- A pair of these holds a cutting head on its carriage and lets it tilt to set the depth of cut.
- Datum: the tilt axis. The carriage's flat face is 24.5 mm behind it and reaches from 44 mm below to 153 mm above. Beside one of the two cheeks, a pair of M8 roller nuts and their screw ends stand 10 mm off this face, 18 mm below and 133 mm above the axis, centred 3 mm outside the cheek.
- At the axis the head turns on a 12 mm spacer, 3.5 mm long, under an M8 bolt.
- The head is clamped by a second M8 bolt, 147 mm from the axis, which swings from 10° to 43° off upright, toward the wall. A third M8 bolt, the outer stop, sits at 53° on the same radius, in one cheek only.
- Load per cheek: 70 N m about the axis, if the blades jam and the feed pushes on with its peak of 600 N.
- Slurry and vibration.
- 600 a year; both sides should take the same piece.

Bearing, clamp and stop all lie in one plane, so a single 3 mm plate of S235 can do the three jobs. It turns on the 3.5 mm spacer with 0.5 mm of play, so the axis bolt can be tight while the head still swings.

The clamp bolt runs in an 8.2 mm slot at 147 mm radius. There, 70 N m is only about 480 N to hold by friction. The slot's upper end, at 10°, is the inner stop; it runs on to 152°, well past the stop bolt. A 26 mm wide band follows the slot and keeps about 9 mm of metal outside it.

A foot 112 mm high and 32 mm wide is bent from the same sheet and takes two M8 bolts 75 mm apart. Both feet point the same way, so one laser program and one bend make both cheeks. Paint follows.

CAD program (OpenSCAD, mm):

```openscad
// Cheek. Origin on the tilt axis; the slot follows the curved edge, the foot points to -x.

$fn = 96;
eps = 0.01;

PLATE = 3;
CLEAR_M8 = 9;  // clearance hole
ROLLER_W = 30;
SPACER_D = 12;
SPACER_L = 3.5;
PLATE_OFF = ROLLER_W / 2 + SPACER_L;  // middle of a rail to the back of the plate that rides on it
RAIL_Y = -100;
CARRIAGE_Y = RAIL_Y - PLATE_OFF - PLATE;  // its front
TILT_Y = -146;
CHEEK_FOOT = 32;
CHEEK_BASE = 112;
CHEEK_BOLT_X = -19;
CHEEK_BOLTS = [16, 91];
SLOT_R = 147;
SLOT_W = 8.2;
SLOT_RIM = 26;
SLOT_FROM = 10;
SLOT_TO = 152;

sole = CARRIAGE_Y - TILT_Y;
root = sole - 2 * PLATE;

// Point on the slot's side of the tilt axis, the angle counted from straight up.
function polar(r, angle) = [-r * sin(angle), r * cos(angle)];

function arc(c, r, from, to, steps = 48) =
    [for (i = [0:steps]) let (a = from + (to - from) * i / steps) c + r * [cos(a), sin(a)]];

// Centre of the circle through three points.
function centre(a, b, c) =
    let (u = b - a, v = c - a, uu = u * u, vv = v * v)
    a + [v.y * uu - u.y * vv, u.x * vv - v.x * uu] / (2 * cross(u, v));

function three_point_arc(a, b, c) =
    let (m = centre(a, b, c), p = a - m, q = c - m)
    arc(m, norm(p), atan2(p.y, p.x), atan2(q.y, q.x));

module slot_arc(w) {
    polygon(concat(
        [for (a = [SLOT_FROM:SLOT_TO]) polar(SLOT_R + w / 2, a)],
        [for (a = [SLOT_TO:-1:SLOT_FROM]) polar(SLOT_R - w / 2, a)]
    ));
    for (a = [SLOT_FROM, SLOT_TO])
        rotate(a) translate([0, SLOT_R]) circle(d = w);
}

module web() {
    tail = polar(SLOT_R, SLOT_TO);
    difference() {
        union() {
            polygon(concat(
                [[10, 0], [root, 0], [root, CHEEK_BASE], [8, CHEEK_BASE]],
                [for (a = [SLOT_FROM:SLOT_TO - 1]) polar(SLOT_R, a)],
                three_point_arc(tail, [-38, -62], [2, -18])
            ));
            slot_arc(SLOT_RIM);
        }
        slot_arc(SLOT_W);
        circle(SPACER_D / 2 + 0.1);  // turns on a spacer
    }
}

// Bent sheet that joins the web to the foot.
module folded() {
    bend = [-2 * PLATE, root];
    linear_extrude(CHEEK_BASE)
        polygon(concat(
            [[0, root - 5]],
            arc(bend, 2 * PLATE, 0, 90),
            [[-CHEEK_FOOT, sole], [-CHEEK_FOOT, sole - PLATE]],
            arc(bend, PLATE, 90, 0),
            [[-PLATE, root - 5]]
        ));
}

difference() {
    union() {
        translate([-PLATE, 0, 0])
            rotate([90, 0, 90])
                linear_extrude(PLATE) web();
        folded();
    }
    for (z = CHEEK_BOLTS)
        translate([CHEEK_BOLT_X, sole + eps, z])
            rotate([90, 0, 0])
                cylinder(d = CLEAR_M8, h = PLATE + 2 * eps);
}
```
